- Holds an air cylinder in line with a guide neck and houses the coupling between them. Datum: the cylinder's front face.
- Cylinder: 77 mm square; recess 65 mm across, 4.5 mm deep, around a 35 mm boss; four M8 screws on a 60 mm square reach 18 mm in.
- Neck: face at 63 mm, spigot 35.9 mm across and 4 mm long; four M5 threads on a 45 mm circle; a 4 mm dowel 22.5 mm to the far side.
- Rail under the axis: 14 mm wide, down to 26 mm, reaching 32 mm back from the neck.
- Coupling: 30 mm across, at 12 to 32 mm, fitted from the near side; it moves 45 mm forward.
- Far side: two plugs, 12 mm across and 9 mm deep, with 2.6 mm leads from the cylinder, 18.5 mm above and below the axis. The plugs sit on a plate with four M3 screws, 51 mm apart along the axis and 26 mm across it, centred at 31.5 mm.
- Top: a hex key must lie along a screw 39 mm up.
- 3,120 N tension; low mass; 300 a year.

This is a housing with openings on three sides, so I mill it from a 6061 block and anodise it. The outline repeats the cylinder's 77 mm square, with 5.5 mm chamfers.

Alignment matters most. The 64.9 mm spigot, the 55 mm passage and the 36 mm neck seat are cut from the rear in one clamping. An 8 mm front wall takes the neck screws, whose heads sit inside the passage, and a slot 18 mm wide lets the rail through.

On the near side a 44 x 42 mm window admits the coupling. That face is set back 2 mm for a cover on six M2 screws. On the far side a bay 9.5 mm deep holds the plugs, with two 4 mm grooves for the leads. A groove 13 mm wide and 9.5 mm deep along the top takes the hex key. Bay and groove both leave only 1.5 mm to the passage. That is enough there, because the tension runs through the corners, where the M8 threads are.

CAD program (CadQuery, mm):

```python
"""Adapter block."""

import cadquery as cq

SLIP = 0.1  # off a spigot or pin that only guides
LEAD = 0.5
EDGE = 0.3
SIDE = 77
HALF = SIDE / 2
TRACK_ASIDE = 18.5
TIE = 8
TIE_PITCH = 60
TIE_TAP = 21
SEAT_D = 65
ADAPTER_LEN, ADAPTER_CHAMFER = 63, 5.5
KEY_WAY_W, KEY_WAY_DEPTH = 13, 9.5  # lets a hex key reach the top mounting screw
ADAPTER_SPIGOT, ADAPTER_BORE, ADAPTER_WALL = 2, 55, 8
WINDOW_LEN, WINDOW_H, WINDOW_R, WINDOW_DEPTH = 44, 42, 6.5, 20  # the coupling socket goes in here
RAIL_WAY_W, RAIL_WAY_TO, RAIL_WAY_R = 18, 26.5, 2.5  # the guide rail passes the front wall
COVER_T = 2
COVER_PITCH, COVER_ROWS = 27.5, 48
COVER_SCREW = 2
COVER_TAP = 5
BOLT = 5
NECK_SPIGOT_D = 36
NECK_SCREW_PCD = 45
DOWEL_D = 4
DOWEL_R = NECK_SCREW_PCD / 2
DOWEL_SLIP_HOLE = DOWEL_D + 0.3
CABLE_GROOVE_W = 4
CABLE_GROOVE_DEPTH = 7
BAY_LEN, BAY_W, BAY_R, BAY_DEPTH = 39, 44, 6.5, 9.5
BAY_FROM = (ADAPTER_LEN - BAY_LEN) / 2
PLATE_SCREW, PLATE_TAP, PLATE_SCREWS = 3, 7.5, (51, 26, 2, 2)
PITCH = {2: 0.4, 2.5: 0.45, 3: 0.5, 4: 0.7, 5: 0.8, 8: 1.25}
CORE = {2: 1.6, 3: 2.5, 4: 3.3, 5: 4.2, 8: 6.8}
CLEAR = {2: 2.4, 3: 3.4, 4: 4.5, 5: 5.5}
NECK_SCREWS = (NECK_SCREW_PCD / 2, 45, 360, 4)


def drill_depth(size, tap_depth):
    """A blind tapped hole is drilled three pitches deeper than its thread."""
    return tap_depth + 3 * PITCH[size]


def tapped(size, depth):
    """The sizes of a blind tapped hole: the core drill, and the thread at its major diameter."""
    return dict(diameter=CORE[size], depth=drill_depth(size, depth), cboreDiameter=size, cboreDepth=depth)


def rear_face(z):
    return cq.Workplane(cq.Plane(origin=(0, 0, z), xDir=(1, 0, 0), normal=(0, 0, -1)))


def side_face(normal, distance, z):
    """A workplane on a side of a piece, with its x along the centre line."""
    origin = cq.Vector(normal) * distance + cq.Vector(0, 0, z)
    return cq.Workplane(cq.Plane(origin=origin, xDir=(0, 0, 1), normal=normal))


TOP = (0, 1, 0)
NEAR = (-1, 0, 0)
FAR = (1, 0, 0)


def adapter_section():
    """The chamfered square, set back on the near side by the cover's thickness."""
    return (
        cq.Sketch()
        .rect(SIDE, SIDE)
        .vertices()
        .chamfer(ADAPTER_CHAMFER)
        .reset()
        .push([(-HALF, 0)])
        .rect(2 * COVER_T, SIDE, mode="s")
        .reset()
    )


def rounded_rect(length, width, radius):
    return cq.Sketch().rect(length, width).vertices().fillet(radius).reset()


wall_at = ADAPTER_LEN - ADAPTER_WALL
spigot = (
    cq.Workplane("XY")
    .circle((SEAT_D - SLIP) / 2)
    .extrude(-ADAPTER_SPIGOT)
    .faces("<Z")
    .edges()
    .chamfer(EDGE)
)
block = cq.Workplane("XY").placeSketch(adapter_section()).extrude(ADAPTER_LEN).union(spigot)
block = (
    block.copyWorkplane(rear_face(-ADAPTER_SPIGOT))
    .cboreHole(NECK_SPIGOT_D, ADAPTER_BORE, wall_at + ADAPTER_SPIGOT)
    .faces(">Z")
    .edges("%CIRCLE")
    .chamfer(LEAD)
)
block = (
    block.copyWorkplane(rear_face(0))
    .rarray(TIE_PITCH, TIE_PITCH, 2, 2)
    .cboreHole(**tapped(TIE, TIE_TAP))
)

wall = cq.Workplane("XY", origin=(0, 0, wall_at))
rail_way = rounded_rect(RAIL_WAY_W, RAIL_WAY_TO, RAIL_WAY_R).moved(cq.Location((0, -RAIL_WAY_TO / 2, 0)))
block = (
    block.copyWorkplane(wall)
    .polarArray(*NECK_SCREWS)
    .circle(CLEAR[BOLT] / 2)
    .cutBlind(ADAPTER_WALL)
    .copyWorkplane(wall)
    .pushPoints([(DOWEL_R, 0)])
    .circle(DOWEL_SLIP_HOLE / 2)
    .cutBlind(ADAPTER_WALL)
    .copyWorkplane(wall)
    .placeSketch(rail_way)
    .cutBlind(ADAPTER_WALL)
)

block = (
    block.copyWorkplane(side_face(TOP, HALF, ADAPTER_LEN / 2))
    .rect(ADAPTER_LEN + 2 * ADAPTER_SPIGOT, KEY_WAY_W)
    .cutBlind(-KEY_WAY_DEPTH)
)

cover_face = side_face(NEAR, HALF - COVER_T, ADAPTER_LEN / 2)
block = (
    block.copyWorkplane(cover_face)
    .placeSketch(rounded_rect(WINDOW_LEN, WINDOW_H, WINDOW_R))
    .cutBlind(-WINDOW_DEPTH)
    .copyWorkplane(cover_face)
    .rarray(COVER_PITCH, COVER_ROWS, 3, 2)
    .cboreHole(**tapped(COVER_SCREW, COVER_TAP))
)

# The switch leads reach the bay through two grooves.
plate_face = side_face(FAR, HALF, ADAPTER_LEN / 2)
block = (
    block.copyWorkplane(plate_face)
    .placeSketch(rounded_rect(BAY_LEN, BAY_W, BAY_R))
    .cutBlind(-BAY_DEPTH)
    .copyWorkplane(side_face(FAR, HALF, BAY_FROM / 2))
    .pushPoints([(0, -TRACK_ASIDE), (0, TRACK_ASIDE)])
    .rect(BAY_FROM + 2 * BAY_R, CABLE_GROOVE_W)
    .cutBlind(-CABLE_GROOVE_DEPTH)
    .copyWorkplane(plate_face)
    .rarray(*PLATE_SCREWS)
    .cboreHole(**tapped(PLATE_SCREW, PLATE_TAP))
)

result = block
```
